This disc closes the top of one impeller in a three-stage coolant pump and takes the drive from the shaft. The shaft is 12 mm with two flats 8.5 mm apart, and turns at 3,440 rpm. Sleeves of about 16 mm outside clamp the disc from both sides with 3.1 kN.

Six blades hang below it, 60° apart, and reach a radius of 43.8 mm. Each has two upward tabs, 3 mm wide, 0.8 mm thick and 0.8 mm high. Seen from above, with the shaft's flats parallel to x, one blade's tabs are centred at (24.7, -29.5) and (0.2, -25.0) mm, on an arc about (17.5, 0).

At assembly a chamber with a 94.3 mm mouth slips over the impeller. Each disc carries a third of the motor's 2.05 N·m, so 0.68 N·m. It runs in water-based emulsion at up to 60 °C. We need 18,000 a year.

The disc has to drive six blades, locate them and fit between two sleeves. It is flat, so I blank and pierce it from stainless 304 sheet, which the emulsion doesn't rust.

The sheet is 0.8 mm thick, so the blade tabs end flush with the upper face, where they can be welded. The rim is 88 mm across. That just covers the blade tips and leaves 3.1 mm all round inside the chamber's mouth.

The centre hole is 12.1 mm with flats 8.6 mm apart, and slides along the shaft. The sleeves hold the disc square, so it needs no hub. Their clamping alone can carry about 0.1 × 3,100 N × 7 mm = 2.2 N·m on each face. The flats still drive the disc if the clamping slackens.

Twelve slots of 3.1 × 1.0 mm take the tabs. They are 0.2 mm wider than the tab is thick, so that a straight slot accepts a curved tab.

CAD program (FreeCAD, mm):

```python
"""Impeller plate."""

import FreeCAD as App
import Part
from FreeCAD import Vector

SHEET = 0.8
IMPELLER_R = 44
BLADES = 6
BLADE_ARC = (30, 17.5, 149, 97)
TAB_W, TABS = 3, (0.25, 0.75)  # tabs that locate a vane, and their places along it
SLEEVE_BORE = 12.1
SHAFT_D = 12
FLATS = 8.5


def turn(angle):
    return App.Placement(Vector(0, 0, 0), App.Rotation(Vector(0, 0, 1), angle))


def move(x):
    return App.Placement(Vector(x, 0, 0), App.Rotation())


def flatted(d, flats, height, play=0):
    width = flats + play
    round_bar = Part.makeCylinder((d + play) / 2, height)
    return round_bar.common(Part.makeBox(4 * d, width, height, Vector(-2 * d, -width / 2, 0)))


def drive_hole(height):
    """The hole that takes the shaft's two flats."""
    return flatted(SHAFT_D, FLATS, height, SLEEVE_BORE - SHAFT_D)


def vane_places(arc):
    return [turn(k * 360 / BLADES) * move(arc[1]) * turn(arc[3] - arc[2]) for k in range(BLADES)]


def tab_slots(arc, height):
    length, width = SHEET + 0.2, TAB_W + 0.1
    slot = Part.makeBox(length, width, height, Vector(-length / 2, -width / 2, 0))
    slots = []
    for place in vane_places(arc):
        for along in TABS:
            at = place * turn(-along * arc[3]) * move(arc[0] + SHEET / 2)
            slots.append(slot.transformed(at.toMatrix()))
    return slots


def driven_disc(d, height):
    return Part.makeCylinder(d / 2, height).cut(drive_hole(height))


plate = driven_disc(2 * IMPELLER_R, SHEET)
plate = plate.cut(Part.makeCompound(tab_slots(BLADE_ARC, SHEET)))

result = plate
Part.show(result)
```
